- Keeps a cart's brake released during towing, with nobody holding the handle.
- A 10 mm rod comes out through a 6 mm steel wall. Datum: the rod's axis and the wall's outer face.
- The wall has a 10.5 mm hole with an upright slot, 26 x 6 mm.
- The rod carries cross pins, 4 mm thick and 20 mm long. At rest one lies level against the wall. The second is upright, and comes out through the slot when the rod is pulled.
- At full pull the second pin's near side stands 5 mm off the wall. A quarter turn lays it level, and the brake's springs draw it back with about 150 N.
- It must not turn back by itself when the cart shakes.
- Gloved hands, dust.
- 100 needed a year.

The springs already pull the pin toward the wall, so all that is missing is something to stop it turning. A plate with a level slot does that: the pin drops in, and 150 N keeps it there.

The plate is 4 mm thick. That leaves 1 mm to turn the pin over it at full pull, and the 4 mm pin then sinks in to its full thickness. Thicker than 5 mm and the pin couldn't be turned at all.

It repeats the wall's 10.5 mm hole and upright 26 x 6 mm slot, so the pin passes both. The level slot has the same size and crosses it. Since the wall has no level slot, it forms the pocket's floor. The resting pin lies in the same pocket.

It is a 60 mm square of S235 with rounded corners, laser cut and welded on. No moving latch can clog.

The part in CadQuery (millimetres):

```python
"""Latch plate. Lies on the outer face of the wall, over its keyhole. Its level slot is the detent: the brake's springs draw the latch pin into it."""

import cadquery as cq

ROD_HOLE = 10.5
LATCH_W, LATCH_T, LATCH_SLOT = 60, 4, (26, 6)


def keyhole(depth):
    """For the release rod and its latch pin."""
    slot = cq.Workplane("XY").slot2D(*LATCH_SLOT, angle=90).extrude(depth)
    return cq.Workplane("XY").circle(ROD_HOLE / 2).extrude(depth).union(slot)


plate = (
    cq.Workplane("XY")
    .box(LATCH_W, LATCH_W, LATCH_T, centered=(True, True, False))
    .edges("|Z")
    .fillet(6)
    .cut(keyhole(LATCH_T))
    .cut(cq.Workplane("XY").slot2D(*LATCH_SLOT).extrude(LATCH_T))
)

result = plate
```
